- Soft end stop between an air cylinder's piston and its cap.
- Datum: the piston's face and axis. The part lives in a neck 14 mm in diameter and 1.5 mm wide, between that face and a 16 mm shoulder, and is slipped on before the piston is fitted.
- Bore of the barrel: 32 mm.
- It lands on the cap's flat end, 31.9 mm across, which has a 19 mm air opening in the middle and a ring channel from 23.5 to 27.5 mm diameter.
- While it is pressed flat, air from the opening and the channel must still reach the whole piston, at any angle of rotation.
- Pressed with up to 804 N; oil mist, -10 to 70 °C.
- Thickness within ± 0.2 mm, as it counts in the stroke.
- 4,000 a year.

A flat ring needs no mould: it is die-cut from 1.5 mm hard nitrile sheet, which stands oil. The 14 mm hole fits the neck, and the 16 mm shoulder then holds the ring against the piston without glue.

The outside is 30 mm, so a 1 mm gap to the barrel lets air run round the rim and gives the rubber room to spread.

A full disc would blank the air opening at the start of a stroke. Three notches, cut with a 7 mm round, run from 17.5 mm diameter out through the edge. They begin inside the 19 mm opening and cross the ring channel, so both stay connected to the rim however the piston is turned. How far the rubber gives under 804 N remains to be tested.

The part in build123d (millimetres):

```python
"""Bumper."""

from build123d import *

BUMPER_D, BUMPER_BORE, BUMPER_THICKNESS = 30, 14, 1.5
NOTCHES, NOTCH_D, NOTCH_ROOT_D = 3, 7, 17.5


def bumper_outline():
    """A disc whose notches lead the air from the cap's cavity to the whole piston face."""
    with BuildSketch() as outline:
        Circle(BUMPER_D / 2)
        with PolarLocations((NOTCH_ROOT_D + NOTCH_D) / 2, NOTCHES):
            Circle(NOTCH_D / 2, mode=Mode.SUBTRACT)
    return outline.sketch


with BuildPart() as bumper:
    extrude(bumper_outline(), BUMPER_THICKNESS)
    Hole(BUMPER_BORE / 2)

result = bumper.part
```
